Turning this stem moves a needle that lies across it and sets a scooter damper's return speed. Heights run from the needle's axis, with the stem half a turn from fully open.
- Housing: 6.5 mm bore from -1.2 to 10.2 mm; below it an M4 x 0.5 thread from -1.8 to -8.9 mm.
- Needle: its heel slopes 30 degrees to the stem's axis. It must move 0.87 mm in three turns, plus a little spare so that it always seats. It presses with up to 318 N.
- Retaining screw: 2.5 mm thick, at height 5 mm, its tip 2 mm from the axis. It must stop the stem at fully open.
- O-ring, 5 x 1, against rain.
- Knob: 4 mm bore, 3.4 mm deep, base at 12.6 mm.
- The setting must hold under vibration.
- Quantity: 20,000 a year.

A cone turns the screw's motion into the needle's. At 30 degrees to the axis and 0.5 mm of pitch it moves the needle 0.29 mm a turn, or 0.87 mm in three. It widens from a 3.4 mm neck to the 6.45 mm shank and matches the heel's slope. Because 318 N bears on a line, the cone is case hardened.

Above it a waist 3.7 mm across takes the retaining screw's tip with 0.15 mm to spare. The waist is 4.45 mm long: the screw's 2.5 mm, three turns, and 0.45 mm so that the needle reaches its seat before the waist runs out. Its lower end meets the screw at fully open.

The fine thread locks itself, and the O-ring, squeezed by 25%, adds drag against vibration.

The top is a knurled peg, 4.1 mm across and 3 mm long, for pressing on the knob. The whole stem is turned from 11SMnPb30 bar and zinc plated yellow against rain.

CAD program (CadQuery, mm):

```python
"""Stem."""

from math import radians, tan
import cadquery as cq

EDGE = 0.3  # broken edges
STEM_BORE = 6.5
STEM_D = STEM_BORE - 0.05
KNOB_AT = 12.6
PEG_D, PEG_L = 4, 3
STEM_THREAD = 4
STEM_P = 0.5
STEM_TIP = -6.5
TURNS_IN, TURNS_OUT = 2.5, 0.5
OVERRUN = 0.45  # spare travel of the stem, so that the needle always reaches its seat
NECK_D, NECK_FROM, CONE_FROM, CONE_ANGLE = 3.4, -1.5, 0, 30
KEEPER_D = 2.5
KEEPER_AT = 5
WAIST_D = 3.7
WAIST_W = KEEPER_D + (TURNS_IN + TURNS_OUT) * STEM_P + OVERRUN
SMALL_GROOVE_W = 1.3
STEM_RING, STEM_RING_AT = 5, 8.7
CONE = radians(CONE_ANGLE)


def ring(outer, inner, z, width):
    return (
        cq.Workplane("XY", origin=(0, 0, z))
        .circle(outer / 2)
        .circle(inner / 2)
        .extrude(width)
    )


def on_cone(d):
    return d, CONE_FROM + (d - NECK_D) / 2 / tan(CONE)


# outlines as (diameter, height)
STEM_SCREW = [
    (STEM_THREAD - 2 * EDGE, STEM_TIP),
    (STEM_THREAD, STEM_TIP + EDGE),
    (STEM_THREAD, NECK_FROM),
]
STEM_SHANK = [(NECK_D, NECK_FROM), (NECK_D, CONE_FROM), on_cone(STEM_D), (STEM_D, KNOB_AT)]
STEM_PEG = [  # knurled
    (PEG_D + 0.1, KNOB_AT),
    (PEG_D + 0.1, KNOB_AT + PEG_L - EDGE),
    (PEG_D + 0.1 - 2 * EDGE, KNOB_AT + PEG_L),
]
WAIST_AT = KEEPER_AT - KEEPER_D / 2 - TURNS_OUT * STEM_P

outline = [(d / 2, z) for d, z in STEM_SCREW + STEM_SHANK + STEM_PEG]

stem = (
    cq.Workplane("XZ")
    .polyline([(0, STEM_TIP)] + outline + [(0, KNOB_AT + PEG_L)])
    .close()
    .revolve(360, (0, 0), (0, 1))
    .cut(ring(STEM_BORE, WAIST_D, WAIST_AT, WAIST_W))
    .cut(ring(STEM_BORE, STEM_RING, STEM_RING_AT, SMALL_GROOVE_W))
)

result = stem
```
